Top plate of a six-strut alignment stage for cryostats. An optic of up to 0.5 kg is screwed on top; six ball joints hold it from below. All sizes are from the centre of the top face.

- Optic: three M2 screws on a 26 mm circle, three on a 41 mm circle midway between; Ø2 dowel at 17.5 mm, in line with an inner screw
- Joints, in three pairs at 120°: ball centres 5.6 mm down, 14.2 mm out along the midline, 11.05 mm either side; axes lean 13° inward going up
- Each joint: flat face 1 mm below the ball centre, Ø7 pressed seat reaching 3.1 mm above it, two M2 × 5 screws from above, 12.4 mm apart, 2 mm grip, their line running outward at 55° to the pair's line
- Height jig: three 4 mm fingers on the midlines, reaching in to 17 mm radius, 4.4 mm down
- 13 mm clear beam; a place for a thermometer
- 4 K, vacuum, non-magnetic, titanium struts
- Yearly need: 60

The joints want three sloping faces below; the optic wants one flat face above. I mill the plate from titanium grade 5, which matches the struts' shrinkage. After stress relief the slopes are finished on five axes and the top is lapped.

The outline is a Ø53 disc with three shallow scallops, down to 20.3 mm radius at the midlines. The metal stays in the lobes, where the joints and outer optic screws are. Each underside facet is square to both joints of a pair, so the plate is about 5 mm thick at the scallops and thicker inward.

The seat bores stop about 1.8 mm below the top, which keeps that face whole above them. Joint screws drop into Ø4.2 bores from above, with their heads below the surface. Optic threads are 4.2 mm deep.

Slots 4.4 mm wide take the jig's fingers. A Ø3.5 hole holds a thermometer or thermal braid, and the central hole is 15 mm.

CAD program (build123d, mm):

```python
"""Platform."""

from build123d import *

SECTORS = (0, 120, 240)
FOOT_X, FOOT_R, FOOT_Z = 7.6, 26.2, 7.5  # centre of a lower ball
STRUT_L, LEAN, SPLAY = 53.4, 13, 3.7
FOOT_TURN, HEAD_TURN, BODY_TURN, COLLAR_TURN = (-22, 42), (55, -55), (20, 130), (20, -10)
APERTURE = 15
HEIGHT, PLATFORM_D, PLATFORM_T = 65, 53, 8.5
WAIST_R, SCALLOP_R = 20.3, 34
PAYLOAD_R = (13, 20.5)  # two rings of three M2, ISO 261
DOWEL_R, DOWEL_D, INDEX_W, INDEX_DEPTH = 17.5, 2, 1.6, 2.4
WELL_AT, WELL_D = (-3.2, 23.3), 3.5
JIG_W, JIG_R, JIG_Z = 4.4, 17, -4.4
PLATE_Z = 1  # face of base or platform
SEAT_D = 7
SEAT_Z = (-3.1, 0.6)
JOINT_PITCH = 12.4
HEAD_BORE = 4.2
PLATFORM_GRIP = 2
M2_CLEAR = 2.2
M2_CORE = 1.6
M2_DEPTH = 4.2
CAP_Z, HOUSING_Z, SLEEVE_Z, COLLAR_Z = 8, 14.8, 24.5, 42.9
HOUSING_H = SLEEVE_Z - HOUSING_Z
FLAT_X = 6.2
SIDE_Z = 7
DECK_Z = 5.8
DECK_T = 1.5
STACK_H = 7
DISC_FITTED = 0.45
ON_FLOOR = (Align.CENTER, Align.CENTER, Align.MIN)
PAD = Pos(0, -FOOT_R, FOOT_Z) * Rot(-LEAN, 0, 0)
FLAT = Pos(FLAT_X, 0, SIDE_Z) * Plane.YZ.location
PAYLOAD_HOLES = [*PolarLocations(PAYLOAD_R[0], 3, -90), *PolarLocations(PAYLOAD_R[1], 3, 90)]
DOWEL, INDEX = Rot(0, 0, 150) * Pos(DOWEL_R, 0), Rot(0, 0, -30) * Pos(PLATFORM_D / 2, 0)


class Strut:
    """Where the pieces of strut n stand."""

    def __init__(self, n):
        sector, right = divmod(n - 1, 2)
        self.n, self.side = n, 1 if right else -1
        self.pad = Rot(0, 0, SECTORS[sector]) * PAD
        ball = self.pad * Pos(self.side * FOOT_X, 0)
        line = ball * Rot(0, self.side * SPLAY, 0)
        self.axis = line * Rot(0, 0, -90)
        self.cap = self.axis * Pos(0, 0, CAP_Z)
        self.housing = self.axis * Pos(0, 0, HOUSING_Z) * Rot(0, 0, BODY_TURN[right])
        self.drive = self.housing * Pos(0, 0, DECK_Z)
        self.jaws = self.drive * Pos(0, 0, STACK_H)
        self.disc = self.drive * Pos(0, 0, -DECK_T - DISC_FITTED)
        self.sleeve = self.housing * Pos(0, 0, HOUSING_H)
        self.plate = self.sleeve * FLAT
        self.collar = self.axis * Pos(0, 0, COLLAR_Z) * Rot(0, 0, COLLAR_TURN[right])
        self.studs = self.axis, self.axis * Pos(0, 0, STRUT_L) * Rot(180, 0, 0)
        self.foot = ball * Rot(0, 0, FOOT_TURN[right])
        self.head = line * Pos(0, 0, STRUT_L) * Rot(0, -self.side * SPLAY, HEAD_TURN[right]) * Rot(180, 0, 0)
        self.seats = ball * Rot(0, 0, -90), self.head
        self.clamp = (sector - 1 + right) % 3


STRUTS = [Strut(n) for n in range(1, 7)]


def screw_seat(joint, end, grip):
    return joint * Pos(end * JOINT_PITCH / 2, 0, PLATE_Z - grip) * Rot(180, 0, 0)


HEAD_SCREWS = [screw_seat(s.head, end, PLATFORM_GRIP) for s in STRUTS for end in (-1, 1)]


def lobes():
    with BuildSketch() as outline:
        Circle(PLATFORM_D / 2)
        with PolarLocations(WAIST_R + SCALLOP_R, 3, -90):
            Circle(SCALLOP_R, mode=Mode.SUBTRACT)
    return outline.sketch


drop = Pos(0, 0, -HEIGHT)
with BuildPart() as platform:
    with BuildSketch():
        add(lobes())
        with Locations(INDEX):
            SlotOverall(2 * INDEX_DEPTH, INDEX_W, mode=Mode.SUBTRACT)
    extrude(amount=-PLATFORM_T)
    for s in STRUTS[::2]:  # one facet square to each pair of struts
        split(bisect_by=Plane(drop * s.head).offset(PLATE_Z), keep=Keep.BOTTOM)
    Hole(APERTURE / 2)
    with Locations(*PAYLOAD_HOLES):
        CounterBoreHole(M2_CORE / 2, 2 / 2, M2_DEPTH)
    with Locations(DOWEL):
        Hole(DOWEL_D / 2)
    with Locations(WELL_AT):  # for a thermometer or a thermal braid
        Hole(WELL_D / 2)
    with BuildSketch(Plane.XY.offset(JIG_Z)):  # for the height jig, which also holds it while the optic is screwed on
        with PolarLocations(WAIST_R, 3, -90):
            SlotOverall(2 * (WAIST_R - JIG_R), JIG_W)
    extrude(amount=-PLATFORM_T, mode=Mode.SUBTRACT)
    with Locations(*[drop * s.head * Pos(0, 0, SEAT_Z[0]) for s in STRUTS]):
        Cylinder(SEAT_D / 2, SEAT_D, align=ON_FLOOR, mode=Mode.SUBTRACT)
    with Locations(*[drop * at for at in HEAD_SCREWS]):
        Cylinder(HEAD_BORE / 2, PLATFORM_T, align=ON_FLOOR, mode=Mode.SUBTRACT)
        Hole(M2_CLEAR / 2)

result = platform.part
```
